Two of these sliding contacts feed the commutator of a 6 V motor that turns at about 15,000 rpm. Take the rotor's axis as the origin. The commutator is 2.2 mm across, with a clear band 1.5 mm tall to run on. The contact is welded to a flat terminal whose inner face lies at x = 3.8 mm and reaches 1.2 mm either side of the x axis. It should touch the commutator on the x axis, where the magnets' middles are, with about 0.06 N, and keep that force as the parts wear and vary. The second contact is the same piece turned half round. The cap leaves 3.6 mm to each side in y. Stall current is 0.67 A, and 200,000 are needed a year.

A light force that changes little with wear needs a soft spring, and there are only a few millimetres for it. A straight leaf 2.65 mm long, 0.1 mm thick and 1.2 mm wide gives way just 0.03 mm under 0.06 N. So the strip goes the long way round: from the terminal up to y = 2.7 mm, across the axis in a 5 mm bow, and down the commutator's far side. The bow bends too, which brings the travel to about 0.26 mm, and the leaf is bent 6 degrees further than it sits to use it.

Stress in the bow is 0.06 × 2.65 / (1.2 × 0.1² / 6) = 80 MPa, low for phosphor bronze.

A 0.2 mm slit splits the leaf into two 0.5 mm fingers, so one can keep contact while the other jumps. The strip is blanked and bent twice, with a thin silver-palladium inlay on the contact side.

CAD program (OpenSCAD, mm):

```openscad
// Brush, drawn as it sits on the commutator; it is made with the leaf bent 6 degrees further in, which gives the force.
// Its foot lies on the terminal. The strip has a 0.02 mm inlay of AgPd30 on the contact side. The split leaf
// touches the commutator in line with the magnets, so that a coil changes over as its pole passes a magnet's middle.

$fn = 96;

BODY_W = 12;
BODY_T = 10;
COMMUTATOR_D = 2.2;
TAB_SPAN = 8;
TAB_T = 0.2;
BRUSH_T = 0.1;
BRUSH_W = 1.2;
BRUSH_SLIT = 0.2;
BRUSH_SLIT_L = 2.6;
BRUSH_R = 0.3;
BRUSH_REACH = 2.7;  // from the axis to the bow
BRUSH_FOOT_X = TAB_SPAN / 2 - TAB_T;
BRUSH_SPAN = BRUSH_FOOT_X + COMMUTATOR_D / 2 + BRUSH_T;
BRUSH_PAST = 0.8;  // how far leaf and foot reach past the axis

module outline(inset) {
    r = BRUSH_R + BRUSH_T - inset;
    width = BRUSH_SPAN - 2 * inset;
    translate([BRUSH_FOOT_X - inset - width, BRUSH_REACH - inset - BODY_T])
        offset(r = r)
            translate([r, r])
                square([width - 2 * r, BODY_T - 2 * r]);
}

difference() {
    linear_extrude(BRUSH_W)
        difference() {
            outline(0);
            outline(BRUSH_T);
            translate([-BODY_W / 2, -BRUSH_PAST - BODY_T])
                square([BODY_W, BODY_T]);
        }
    translate([-COMMUTATOR_D / 2, -BRUSH_PAST, BRUSH_W / 2])
        cube([1, 2 * BRUSH_SLIT_L, BRUSH_SLIT], center = true);
}
```
